The battery of an underwater vehicle stands in a box filled with oil. Each end of the box needs a wall; one takes an oil bladder, the other a filler plug, and both walls shall be the same piece.

- Datum: top of the box's floor, on its centre line.
- The PVC side walls are 113 mm apart inside. The lid's gasket lies 132 mm above the floor.
- Lid screws: M4, reaching 11 mm into the wall, 22 mm to each side and 4.8 mm in from the box's outer end.
- Bladder and plug have M16 x 1.5 threads. The bladder is 84 mm across and hangs inside, clear of floor, sides and lid.
- Oil pressure: up to 0.35 bar above the sea.
- It must insulate, and be tight to oil for years.
- 50 a year.

PVC insulates, and can be solvent-welded to the PVC sides without screws or seals. The wall is a rectangle sawn from strip, 113 x 132 mm, and needs only tapping.

I use 9.53 mm stock. Its middle then lies under the lid screws, with 2.8 mm of plastic on each side of an M4 thread, and the M16 x 1.5 port gets six turns. Strength is no problem: 0.35 bar on a 113 mm span gives about 0.36 x 0.035 x (113/9.53)² = 1.8 MPa, and perhaps three times that at the port.

The port is 60 mm above the floor, on the centre line. The bladder then clears the floor by 18 mm, the sides by 14 mm and the gasket by 30 mm. The lid's threads are 13 mm deep, so the screws don't bottom. The piece is symmetrical, and fits either end.

CAD program (CadQuery, mm):

```python
"""Battery end."""

import cadquery as cq

BOX_W = 132
BOX_H = 132
BOX_T = 9.53
OIL_PORT = 16
OIL_PORT_Z = 60
PITCH = 0.7  # ISO 261 coarse
POINT = 0.18  # height of a 140 degree drill point, over its diameter

END_SCREW_YS = (-22, 22)
END_SCREW = 4
END_SCREW_DEPTH = 13

drill_d = END_SCREW - PITCH
drill_depth = END_SCREW_DEPTH + 2 * PITCH

bit = (
    cq.Workplane("XZ")
    .polyline(
        [
            (0, 0),
            (END_SCREW / 2, 0),
            (END_SCREW / 2, -END_SCREW_DEPTH),
            (drill_d / 2, -END_SCREW_DEPTH),
            (drill_d / 2, -drill_depth),
            (0, -drill_depth - POINT * drill_d),
        ]
    )
    .close()
    .revolve(360, (0, 0), (0, 1))
)

p = (
    cq.Workplane("XY")
    .box(BOX_T, BOX_W - 2 * BOX_T, BOX_H, centered=(True, True, False))
    .copyWorkplane(cq.Workplane("YZ", origin=(BOX_T / 2, 0, OIL_PORT_Z)))
    .hole(OIL_PORT)
)
for y in END_SCREW_YS:
    p = p.cut(bit.translate((0, y, BOX_H)))

result = p
```
